Design the spring leg that joins a cargo drone's main wheel to its body; 40 a year, and one design should serve left and right. Distances are from the craft's centre line, heights from the axle in the leg's plane, which leans back 15 degrees.

At the top it bolts under a beam whose underside is 510 high and which ends 245 out. M10 bolts stand at 122 and 205 out, 25 each side of the leg's middle. At the bottom the axle's flange and a 10 mm plate bolt to an upright face 941 out, with four M8 at 17 each way from the axle line. The tyre's middle is 1,031 out. An M10 eye on the axle line takes a tie to the other leg, which comes taut once each wheel has moved out about 20 mm and shares the landing load.

A fairing surrounds the leg. Its knee has a centre-line radius of 170 and about 75 mm clear inside.

Landing: 380 kg on two wheels at 1.5 m/s. The wheel may rise 200 mm.

Each leg must absorb 380 x 1.5² / 4 = 214 J within 200 mm of travel, as long as the wing still carries the weight. A single leaf does that with no damper or pivot to service.

I use 7075 bar, 20 mm thick. It is 90 wide at the beam and tapers to 60 before the knee, since the bending fades toward the wheel. With the tie slack, that gives about 23 N/mm, so the wheel rises some 136 mm and the force peaks at 3.1 kN. At the beam's edge, 786 mm from the tyre's middle, 2,470 N m on 90 x 20 makes 410 MPa, against a yield near 500. The leg's lean adds some 10 MPa along one edge.

The tie must give. The wheel moves out nearly as far as it rises, so the tie is taut after some 22 mm of rise. One that hardly stretches would then make the leg over five times as stiff, more than double the force and bring the leaf to some 480 MPa, close to its yield. So the tie must be dynamic climbing rope, which stretches about 8 per cent under 80 kg. It then pulls with some 0.9 kN, the wheel rises about 120 mm, the force peaks near 3.7 kN and the leaf is stressed no more than with the tie slack.

The leaf has little to spare if the wing stops lifting. With a third of the weight on the wheels, 621 N a leg, the wheel rises 166 mm, the force peaks at 3.8 kN and the leaf reaches 500 MPa, its yield. With all the weight the sum gives 240 mm and 720 MPa: too much travel, and the leaf bends for good or breaks. The tie's help is not counted here. So the wing must be kept lifting until the wheels stop rising, about 0.14 s after touchdown, and a leaf that has landed without it must be replaced.

The bar bends 11 degrees at 400 radius, then 79 degrees at 220. The knee is wider than the fairing's but stays inside it. Its outer skin stretches 4.5 per cent, too near breaking for hardened bar, so it is bent freshly quenched and then aged to T6. Taper and holes are machined afterwards. The hole pattern is symmetrical, so one part fits both sides.

The part in CadQuery (millimetres):

```python
"""Leg leaf."""

import math
import cadquery as cq

LEG_START = (95, 500)  # y and h of the leaf's centre line at its root
LEG_PATH = [(195, 400, 11), (435, 170, 79), (280, 0, 0)]  # straight, then a bend's radius and angle
LEAF_T, LEAF_ROOT_W, LEAF_TIP_W = 20, 90, 60
LEAF_KNEE = 220  # radius: 11 thicknesses
LEG_BOLTS = [(x, y) for x in (-25, 25) for y in (122, 205)]
AXLE_SCREWS = [(x, y) for x in (-17, 17) for y in (-17, 17)]
TIE_EYE = 10


def cos(degrees):
    return math.cos(math.radians(degrees))


def sin(degrees):
    return math.sin(math.radians(degrees))


def leg_line(along, path=LEG_PATH):
    """y, h and downward angle of the leaf's centre line."""
    (y, h), angle = LEG_START, 0
    for straight, radius, bend in path:
        run = min(along, straight)
        y, h, along = y + run * cos(angle), h - run * sin(angle), along - run
        swept = min(math.degrees(along / radius), bend) if radius else 0
        y, h = y + radius * (sin(angle + swept) - sin(angle)), h + radius * (cos(angle + swept) - cos(angle))
        angle, along = angle + swept, along - radius * math.radians(swept)
    return y, h, angle


def leg_marks(path=LEG_PATH):
    """Where each straight and each bend of the leaf begins, and where it ends."""
    marks = [0]
    for straight, radius, bend in path:
        marks += [marks[-1] + straight, marks[-1] + straight + radius * math.radians(bend)]
    return marks[:-1]


LEAF_Y = leg_line(leg_marks()[-1])[0]


def leg_station(along, path=LEG_PATH):
    """The place on the leaf's centre line whose z runs along it."""
    y, h, angle = leg_line(along, path)
    return cq.Plane(origin=(0, y, h), xDir=(1, 0, 0), normal=(0, cos(angle), -sin(angle)))


def leaf_path():
    """Inside the fairing the leaf takes the knee in a wider bend."""
    root, (upper, radius, bend), (lower, *end) = LEG_PATH
    sooner = (LEAF_KNEE - radius) * sin(bend / 2) / cos(bend / 2)
    return [root, (upper - sooner, LEAF_KNEE, bend), (lower - sooner, *end)]


path = leaf_path()
marks = leg_marks(path)
part = cq.Workplane("XY")
for k, (a, b) in enumerate(zip(marks, marks[1:])):
    widths = [LEAF_ROOT_W if mark <= marks[2] else LEAF_TIP_W for mark in (a, b)]
    station = cq.Workplane(leg_station(a, path))
    if k % 2:
        _, radius, bend = path[k // 2]
        piece = station.rect(widths[0], LEAF_T).revolve(bend, (0, radius, 0), (-1, radius, 0))
    else:
        piece = (
            station.transformed(rotate=(90, 0, 0))
            .polyline([
                (-widths[0] / 2, 0),
                (widths[0] / 2, 0),
                (widths[1] / 2, b - a),
                (-widths[1] / 2, b - a),
            ])
            .close()
            .extrude(LEAF_T / 2, both=True)
        )
    part = part.union(piece)

bolt_holes = (
    cq.Workplane("XY", origin=(0, 0, LEG_START[1]))
    .pushPoints(LEG_BOLTS)
    .circle(10.5 / 2)
    .extrude(LEAF_T, both=True)
)
axle = cq.Workplane("XZ", origin=(0, LEAF_Y, 0))
screw_holes = axle.pushPoints(AXLE_SCREWS).circle(8.5 / 2).extrude(LEAF_T, both=True)
tie_hole = cq.Workplane("XZ", origin=(0, LEAF_Y, 0)).circle(TIE_EYE / 2).extrude(LEAF_T, both=True)

result = part.cut(bolt_holes).cut(screw_holes).cut(tie_hole)
```
